- Throws mortar outward from a spinner that runs both ways at 4,500 rpm, and up to 8,800 when empty.
- It stands between two hard faces 21 mm apart, both 82 mm across. Radii are from the spin axis.
- Each face has a closed seat for it: 11.1 mm along the radius (27 to 38 mm), 10.1 mm wide, 2.5 mm deep, with 2.5 mm corners.
- An M5 screw passes through at radius 34 and clamps the stack.
- The floor's centre rises as a cone out to radius 18.5; stay outside it.
- On the other face, the blade holds down the rim of a wear plug, radius 25.5.
- Mortar must leave at 17 m/s or more at working speed.
- Sand wears it steadily, on whichever face leads. A set of three must match within 0.2 g.
- 75 a year.

Running both ways means no curve and no rake: the blade is a radial block, the same on either side. It is milled from 450 HB wear steel, which is hard as delivered and still machinable, so nothing warps in hardening.

It reaches from radius 19 to 40.5 mm. The inner end clears the floor's cone and overlaps the plug's rim by 6.5 mm; the outer end stays just inside the faces and runs at 19 m/s.

Thickness is wear stock. At 15 mm there is 4.75 mm over the 5.5 mm screw hole on either face, but only 2.45 mm beside the 10.1 mm wide seats. So the set is changed after 2 mm of wear, while the blade still covers them; at 3 mm they would lie open to sand and cement by 0.55 mm.

At 8,800 rpm a blade of about 51 g pulls outward with 0.051 × 0.030 × 922² = 1.3 kN. A 2 mm tenon at each end carries that into the seats, at about 8 MPa in shear beside the screw hole, and the screw isn't bent. The tenons are 0.5 mm shorter than the seats are deep, so the shoulders meet the faces.

The part in CadQuery (millimetres):

```python
"""Blade. Radial and symmetric, so that it throws alike both ways. Its tenons sit in closed seats, which carry its swing.
Either face has 4.75 over the screw hole and 2.45 beside the seats; the set is changed at 2 of wear."""

import cadquery as cq

SCREW_HOLE = 5.5
BLADE_SCREW_R = 34
BLADE_T, BLADE_L, BLADE_ROOT, BLADE_TIP, BLADE_CORNER = 15, 21, 19, 40.5, 3
TENON_W = 10
TENON_H = 2
TENON_ROOT = 27
TENON_TIP = 38
TENON_CORNER = 2.5

tenons = (
    cq.Workplane("XY", origin=(TENON_ROOT, 0, -TENON_H))
    .box(TENON_TIP - TENON_ROOT, TENON_W, BLADE_L + 2 * TENON_H, centered=(False, True, False))
    .edges("|Z")
    .fillet(TENON_CORNER)
)

blade = (
    cq.Workplane("XY", origin=(BLADE_ROOT, 0, 0))
    .box(BLADE_TIP - BLADE_ROOT, BLADE_T, BLADE_L, centered=(False, True, False))
    .edges("|Z")
    .fillet(BLADE_CORNER)
    .union(tenons)
    .faces(">Z")
    .workplane(origin=(BLADE_SCREW_R, 0, 0))
    .hole(SCREW_HOLE)
)

result = blade
```
